A 7.5 kg fuel cell module hangs under a drone. This part is its right-hand wall and half of its suspension. Datum: centre of the module's front face, y to the rear, z up.

- Two end plates of the stack lie against the wall's inside at x = 93.5. They have M4 threads at y = 141 and 217, z = ±95. Stack height varies, so the lower threads may be 1.5 mm higher or lower.
- The front sheet ends at y = 40. The rear grille's outer face is at y = 247.
- The wall closes the air duct from z = -102 to 102.
- Rubber buffers with M6 threads come down to z = 102 at x = 108, y = 50 and 230. Screws enter from below.
- A neighbouring module begins at x = 124.
- Hard landing: twice the weight, shared by four buffers.
- Rain, vibration. 120 a year.

Wall and hanger can be one piece: a sheet that closes the duct and turns outward at the top to meet the buffers. I choose 1.5 mm 5052-H32, laser cut, bent once at 2 mm radius, drilled, tumbled and anodised.

The wall is 204 mm high and runs from y = 40 to 247, so it covers the grille's edge. The ear reaches x = 120, 4 mm short of the next module. Two 6.6 mm holes in it take the buffers' screws.

In a hard landing each buffer carries 7.5 x 9.81 x 2 / 4 = 37 N. That acts 14 mm from the wall. If 30 mm of the ear's length bends, the stress is about 46 MPa, well within this alloy.

The upper end plate gets round 4.5 mm holes and so fixes the height. The lower one gets upright slots, 7.5 mm long, which absorb the stack's 1.5 mm either way without forcing the sheet.

The round holes sit too close to the bend to be laser cut with the rest. Their edge is at z = 97.25 and the bend begins at z = 98.5, which leaves 1.25 mm where twice the sheet, 3 mm, is usual; bending would pull them out of round. So the laser only marks the centres of these two, on the wall's inside, and they are drilled to 4.5 mm after the bend, from that same side, where the ear is not in the way. The model below shows the finished wall and so has both holes; the laser's flat pattern has only their marks.

The part in build123d (millimetres):

```python
"""Right module side."""

import math
from functools import cache
from build123d import *

CLEAR = {3: 3.4, 4: 4.5, 5: 5.5, 6: 6.6}  # clearance holes, ISO 273
SHEET, BEND_R = 2, 2
MODULE_Y = -140
MODULE_WIDTH, MODULE_HEIGHT, SIDE_T = 190, 204, 1.5
FAN_DEPTH = 38
STACK_Y = 179
END_PLATE = (MODULE_WIDTH - 2 * SIDE_T, 134, 10)
STACK_HALF = MODULE_HEIGHT / 2 - SHEET
STACK_SCATTER = 1.5  # either way, in the stack's height; the sides and the grille have slots for it
EDGE_SCREWS = (-38, 38)
GRILLE_Y = STACK_Y + END_PLATE[1] / 2
GRILLE_T = 1
EAR_REACH = 120
DAMPER_X = 108
RAIL_Y = 90


def bent_section(plane, line, thickness, radii):
    """The section of a bent sheet about its middle line; radii are the bends' inside ones."""
    points = [Vector(*p) for p in line]
    ways = [(b - a).normalized() for a, b in zip(points, points[1:])]
    lefts = [Vector(-w.Y, w.X) for w in ways]
    with BuildSketch(plane) as section:
        with BuildLine():
            ends = []
            for side in (thickness / 2, -thickness / 2):
                start = at = points[0] + lefts[0] * side
                for k, inside in enumerate(radii):
                    turn = math.atan2(ways[k].cross(ways[k + 1]).Z, ways[k].dot(ways[k + 1]))
                    back = (inside + thickness / 2) * math.tan(abs(turn) / 2)
                    a, b = points[k + 1] - ways[k] * back + lefts[k] * side, points[k + 1] + ways[k + 1] * back + lefts[k + 1] * side
                    Line(at, a)
                    TangentArc(a, at := b, tangent=ways[k])
                Line(at, end := points[-1] + lefts[-1] * side)
                ends.append((start, end))
            for a, b in zip(*ends):
                Line(a, b)
        make_face()
    return section.sketch


SIDE_FROM, SIDE_TO = FAN_DEPTH + SHEET, GRILLE_Y + GRILLE_T
EDGE_SCREW_Z = STACK_HALF - END_PLATE[2] / 2


def edge_screw_holes(places):
    """Holes for the upper end plate's screws, and slots for the lower one's."""
    with BuildSketch() as holes:
        with Locations(*[(at, EDGE_SCREW_Z) for at in places]):
            Circle(CLEAR[4] / 2)
        with Locations(*[(at, -EDGE_SCREW_Z) for at in places]):
            SlotCenterToCenter(2 * STACK_SCATTER, CLEAR[4], rotation=90)
    return holes.sketch


def module_side_line(hand):
    x, z = hand * (MODULE_WIDTH - SIDE_T) / 2, (MODULE_HEIGHT - SIDE_T) / 2
    return [(x, -MODULE_HEIGHT / 2), (x, z), (hand * EAR_REACH, z)]


def module_side(hand):
    with BuildPart() as side:
        extrude(bent_section(Plane.XZ.offset(-SIDE_FROM), module_side_line(hand), SIDE_T, [BEND_R]), SIDE_TO - SIDE_FROM, dir=(0, 1, 0))
        with Locations(*[(hand * DAMPER_X, y - MODULE_Y) for y in (-RAIL_Y, RAIL_Y)]):
            Hole(CLEAR[6] / 2)
        with BuildSketch(Plane.YZ.offset(hand * MODULE_WIDTH / 2)):
            # the laser cuts the slots; the round holes are too near the bend, and are drilled after it from the wall's inside
            add(edge_screw_holes([STACK_Y + y for y in EDGE_SCREWS]))
        extrude(amount=-hand * SIDE_T, mode=Mode.SUBTRACT)
    return side.part


@cache
def make_right_module_side():
    return module_side(1)


result = make_right_module_side()
```
